The battery and power electronics on a humanoid's back need a case that also carries the operator's controls and stands a hard push of 100 N on the stop button. Heights count from the underside of the battery tray, depths from the rear face of the 252 mm wide, 6 mm thick back plate: the tray closes the bottom as far as 92.2 mm back, a hood begins at 282.5 mm, and the plate's edges have M3 threads at 22, 137 and 247 mm. Seen from behind, the controls are a 22.3 mm stop button 90 mm left of the middle at 250; 16.2 mm fittings 45 left and 90 right at 265 and 90 right at 235; and a 22 × 19.2 switch 30 right at 265. A 7.5 mm cable leaves the right flank at 268 and returns at 153, 25 mm back, in grommets for 14 mm holes, and stays in place when the case is drawn off; one a year.

With a tray below and a hood above, only three walls remain: a U of one sheet with two bends. Laser cutting makes all the openings in the flat, and no tool is needed for a single piece. I take 5052-H32, 1.5 mm thick, which bends to an inside radius equal to its thickness.

The U is 255 mm wide outside, 282 high and 101.5 deep. Its flanks lap the back plate's edges and are held by three M3 screws each. The stop button sits 37 mm from a bend, where the flank props the panel against a push.

From each cable hole a slot, 9 mm wide, runs to the flank's front edge. The 7.5 mm cable slips out through it, so the case comes off rearward with nothing unplugged on that side. Hands reach in here, so the cut edges are brushed to 0.2 mm before painting.

The model, in build123d:

```python
"""Backpack case. x points forward, y left and z up; the battery tray's underside lies at z = 118, and the back plate's rear face at x = -104."""

from build123d import *

EDGE_BREAK = 0.2  # of a sheet's cut edge
CLEAR = {1.6: 1.8, 2: 2.4, 2.5: 2.9, 3: 3.4, 4: 4.5, 5: 5.5, 6: 6.6}
THIN_PLATE = 6
FRAME_REAR = -98
FRAME_HALF = 126
TRUNK_LOW = 118
BACK = FRAME_REAR - THIN_PLATE
PACK_REAR = -198
PACK_SHEET = 1.5
PACK_TOP = 400
PACK_SCREWS_Z = (140, 255, 365)
PACK_PORTS, GROMMET_HOLE, PORT_SLIT = [(-129, 386), (-129, 271)], 14, 9
STOP_AT, STOP_HOLE, SWITCH_AT, SWITCH_HOLE = (90, 368), 22.3, (-30, 383), (22, 19.2)
CHARGE_AT, RESET_AT, SERVICE_AT, PANEL_HOLE = (-90, 383), (45, 383), (-90, 353), 16.2
X, Y, Z = Vector(1, 0, 0), Vector(0, 1, 0), Vector(0, 0, 1)
CUT = Mode.SUBTRACT


def axes(origin, z, x=None):
    """A frame at origin with these axes."""
    return Location(Plane(origin, x_dir=x, z_dir=z))


def outline(*corners):
    """A polygon; a third number rounds that corner."""
    with BuildSketch() as sketch:
        with BuildLine():
            Polyline(*[c[:2] for c in corners], close=True)
        make_face()
        for x, y, radius in (c for c in corners if len(c) > 2):
            fillet(sketch.vertices().sort_by_distance((x, y, 0))[0], radius)
    return sketch.sketch


def rectangle(x0, y0, x1, y1, radius=0):
    return outline(*[(x, y, radius) if radius else (x, y) for x, y in ((x0, y0), (x1, y0), (x1, y1), (x0, y1))])


def along_x(sketch, x0, x1, mode=Mode.ADD):
    """Extrudes a sketch in (y, z)."""
    extrude(Plane.YZ.offset(x0) * sketch, amount=x1 - x0, dir=X, mode=mode)


def along_y(sketch, y0, y1, mode=Mode.ADD):
    """Extrudes a sketch in (x, z)."""
    extrude(Plane.XZ.offset(-y0) * sketch, amount=y1 - y0, dir=Y, mode=mode)


def along_z(sketch, z0, z1, mode=Mode.ADD):
    """Extrudes a sketch in (x, y)."""
    extrude(Plane.XY.offset(z0) * sketch, amount=z1 - z0, dir=Z, mode=mode)


def rods(spots, way, diameter, length, mode=Mode.ADD):
    """Cylinders that start at the spots and run against way."""
    with Locations(*[axes(spot, way) for spot in spots]):
        Cylinder(diameter / 2, length, align=(Align.CENTER, Align.CENTER, Align.MAX), mode=mode)


def drill(spots, way, diameter, depth):
    """Plain holes in a face that looks along way."""
    rods(spots, way, diameter, depth, CUT)


def on_y(spots, y):
    return [(x, y, z) for x, z in spots]


def on_x(spots, x):
    return [(x, y, z) for y, z in spots]


PACK_SCREW_X = BACK + THIN_PLATE / 2
PACK_FRONT = FRAME_REAR + 1.5
SWITCH_CUT = [at + s * size / 2 for s in (-1, 1) for at, size in zip(SWITCH_AT, SWITCH_HOLE)]

t, y, x = PACK_SHEET, FRAME_HALF, PACK_REAR
with BuildPart() as case:
    along_z(outline((PACK_FRONT, -y), (x + t, -y, t), (x + t, y, t), (PACK_FRONT, y), (PACK_FRONT, y + t), (x, y + t, 2 * t), (x, -y - t, 2 * t), (PACK_FRONT, -y - t)),
            TRUNK_LOW, PACK_TOP)
    chamfer(case.faces().filter_by(Axis.Z).edges(), EDGE_BREAK)
    for s in (-1, 1):
        drill([(PACK_SCREW_X, s * (y + t), z) for z in PACK_SCREWS_Z], Y * s, CLEAR[3], t)
    drill(on_y(PACK_PORTS, -y - t), -Y, GROMMET_HOLE, t)
    for port, z in PACK_PORTS:  # the loom slips out here when the case is drawn off
        along_y(rectangle(port, z - PORT_SLIT / 2, PACK_FRONT, z + PORT_SLIT / 2), -y - t, -y, CUT)
    drill(on_x([STOP_AT], x), -X, STOP_HOLE, t)
    drill(on_x([CHARGE_AT, RESET_AT, SERVICE_AT], x), -X, PANEL_HOLE, t)
    along_x(rectangle(*SWITCH_CUT), x, x + t, CUT)

result = case.part
```
